A benchtop welding positioner carries its tilting head between two upright steel plates, 10 mm thick, and needs a tie that keeps their inner faces 164 mm apart and stops them from leaning or twisting against each other. Two ties lie across the flat base plate, with their centre lines 12 mm behind the tilt pivot and 119 mm in front of it, and above them the swinging head leaves at least 70 mm of height free over the base. Only one upright is pinned to the head, so up to 200 N m of tilting moment can try to turn it against the other; the place collects grinding dust and spatter, and 1,200 ties are needed a year.

Twist and sideways leaning are the loads here, and a closed section resists both with little weight. I take stock rectangular tube in S235, 50 x 30 x 2.5 mm, and saw it square to 164 mm, so that its length sets the distance between the uprights when they are welded on.

If one tube had to carry all of the 200 N m, the shear in its wall would be 200,000 / (2 x 1,300 mm² x 2.5) = 31 MPa, which is low for this steel.

The 50 mm side stands upright, because leaning plates bend the tube in the vertical plane. That leaves at least 20 mm under the swinging head.

A 4 mm hole halfway along lets hot air out while the ends are welded. In the underside dust and spatter wouldn't fall in, but the tube lies on the base plate, which would cover the hole. So it is in the middle of a 50 mm side, 25 mm above the plate, where it stays open and falling dust still passes it by.

The model, in CadQuery:

```python
"""Cross tube. The origin is its middle; z runs along it from upright to upright, and y points up."""

import cadquery as cq

UPRIGHT_Y = 82
TUBE_W = 30
TUBE_H = 50
TUBE_T = 2.5
TUBE_R = 4
VENT_D = 4

bore = (
    cq.Workplane("XY")
    .box(TUBE_W - 2 * TUBE_T, TUBE_H - 2 * TUBE_T, 2 * UPRIGHT_Y)
    .edges("|Z")
    .fillet(TUBE_R - TUBE_T)
)
vent = cq.Workplane("YZ").circle(VENT_D / 2).extrude(TUBE_W)  # in one side, as the base plate covers the underside

tube = (
    cq.Workplane("XY")
    .box(TUBE_W, TUBE_H, 2 * UPRIGHT_Y)
    .edges("|Z")
    .fillet(TUBE_R)
    .cut(bore)
    .cut(vent)
)

result = tube
```
